Two lapped steel faces close on a plate 1.00 mm thick, and gas passes through the middle. This seal sits in the plate's 17.1 mm bore and must be tight to helium when the faces meet the plate. The passage's mouth is up to 15 mm across, and a 13.97 mm cylinder stands through it at one of the joints. Four M4 screws give at least 18 kN in all. Inside is nitrous oxide at up to 10 bar, or vacuum; no rubber is allowed. The seal is used once. We need 6,000 a year.

Rubber is out, so the seal must be a metal softer than the faces. Annealed nickel 200 yields well below stainless steel and suits the gas.

It is a plain ring, turned from bar and lapped. It is made 1.18 high with a wall of 0.425, and the faces crush it to 1.00. That is 15%, and the wall swells to 0.5. The plate sets the crush, not the torque.

The outside is 16.95, so the plate's bore centres it. Crushed, the inside is 15.95, which keeps the ring 0.47 clear of the edge of a 15 mm mouth and 1 mm clear of the cylinder.

Crushing takes an estimated 14 kN, still to be tested. A wall twice as thick would need about 28 kN, more than the 18 kN that is sure.

CAD program (build123d, mm):

```python
"""End seal, drawn as it sits, crushed to 1.00 high. Don't make it to this shape: crush = 0.15 gives the ring as it is made, 1.18 high."""

from build123d import *

PLATE_T = 1
RING_WALL = 0.5
END_SEAL_D = 17


def ring(outside, inside, height):
    with BuildPart() as solid:
        with BuildSketch():
            Circle(outside / 2)
            Circle(inside / 2, mode=Mode.SUBTRACT)
        extrude(amount=height)
    return solid.part


crush = 0
room = END_SEAL_D
height = PLATE_T
crush = crush

outside = room - 0.05

result = ring(outside, outside - round(40 * RING_WALL * height * (1 - crush)) / 20, round(height / (1 - crush), 2))
```
